Ahead of a spring coiler's feed rolls, two banks of five grooved rolls straighten wire of 3 to 8 mm, and this part is the bed of one bank. From the wire's axis at the bank's middle, the rolls' sliders, 21.9 mm wide, 11.9 mm thick and 124 mm long, lie crosswise at 0, ±30 and ±60 mm with their faces 14 mm behind the axis; each is set by hand over 8 mm and locked, and the wire pushes them outward to alternate sides with up to 7.7 kN ((85 + 85 + 60) N m / 30 mm). Cover bars take M6 screws at (−78, 66), (15, 66), (78, 66) and the points opposite through the centre; a carrier 40 mm behind the axis takes M8 screws at (±81, ±22), or at (81, ±22), (−15, 66) and (15, −66); an inlet eye takes M6 screws in the end face at −92 mm, 9 mm to each side and 30 mm behind the axis; 80 beds are needed a year.

Five sliders side by side need accurate slots in a stiff plate, so the bed is milled from C45, 184 × 148 × 26 mm, and blackened.

Each slot is 22 mm wide, 0.05 mm a side over its slider, and 132 mm long: 132 − 124 = 8 mm of travel, with the slot's ends as stops. It is 12 mm deep, which leaves 14 mm of plate below.

An M8 setting screw enters through the edge towards which the wire pushes that slider, so the screws alternate between both edges. The 8 mm wall there gives the thread one diameter of length. The screw pushes 20 mm behind the wire, and 7.7 kN × 20 mm = 154 N m tilts the slider, which leans on the slot's floor and the cover bars.

Webs of 8 mm remain between the slots. The middle M6 threads from the front and the M8 threads from behind use different webs at each edge, so they never meet.

The part in CadQuery (millimetres):

```python
"""Straightener body."""

import cadquery as cq


def grid(us, vs):
    return [(u, v) for u in us for v in vs]


def both(size, about=0):
    return (about - size, about + size)


PITCH = {4: 0.7, 5: 0.8, 6: 1, 8: 1.25, 10: 1.5, 12: 1.75, 16: 2, 20: 2.5, 24: 3}
CORE = {4: 3.3, 5: 4.2, 6: 5, 8: 6.8, 10: 8.5, 12: 10.2, 16: 14, 20: 17.5, 24: 21}
BANK_L, BANK_W, BANK_Z = 184, 148, (-40, -14)
BANK_PITCH = 30
BANK_ROLLS = [(k * BANK_PITCH, 1 if k % 2 else -1) for k in range(-2, 3)]  # X, and the side of the wire
SLIDER, SLIDER_CORNER = (22, (-61, 63), 12), 4.5  # width, ends, thickness; the radius in its pocket
SLIDER_TRAVEL = (-5, 3)  # 3 wire is touched at -2.5
BAR_SCREWS = grid((-78, 15, 78), [66])
BANK_SCREWS = grid(both(81), both(22))
SHELF_SCREWS = [(81, -22), (81, 22), (-15, 66), (15, -66)]
EYE_SCREWS = grid(both(9), [-30])


def middle(span):
    return (span[0] + span[1]) / 2


def tapped(places, size, depth, way=1):
    """Blind threads, drilled three pitches deeper; way is 1 along the workplane's normal, -1 against it."""
    drilled = places.circle(CORE[size] / 2).extrude(way * (depth + 3 * PITCH[size]))
    threads = places.circle(size / 2).extrude(way * depth)
    return drilled.union(threads)


SLIDER_Z = (BANK_Z[1] - SLIDER[2], BANK_Z[1])

top = cq.Workplane("XY", origin=(0, 0, BANK_Z[1]))
bottom = cq.Workplane("XY", origin=(0, 0, BANK_Z[0]))
left = cq.Workplane("YZ", origin=(-BANK_L / 2, 0, 0))

body = bottom.rect(BANK_L, BANK_W).extrude(BANK_Z[1] - BANK_Z[0])

for x, side in BANK_ROLLS:
    pocket = (
        cq.Workplane("XY", origin=(x, 0, SLIDER_Z[0]))
        .rect(SLIDER[0], 2 * (SLIDER[1][1] + SLIDER_TRAVEL[1]))
        .extrude(SLIDER[2])
        .edges("|Z")
        .fillet(SLIDER_CORNER)
    )
    bore = (
        cq.Workplane("XZ", origin=(x, side * BANK_W / 2, middle(SLIDER_Z)))
        .circle(8 / 2)
        .extrude(side * 20)
    )
    body = body.cut(pocket).cut(bore)

body = (
    body
    .cut(tapped(top.pushPoints(BAR_SCREWS + [(-x, -y) for x, y in BAR_SCREWS]), 6, 12, way=-1))
    .cut(tapped(bottom.pushPoints(BANK_SCREWS), 8, 17))
    .cut(tapped(bottom.pushPoints(SHELF_SCREWS[2:]), 8, 12))
    .cut(tapped(left.pushPoints(EYE_SCREWS), 6, 11))
)

result = body
```
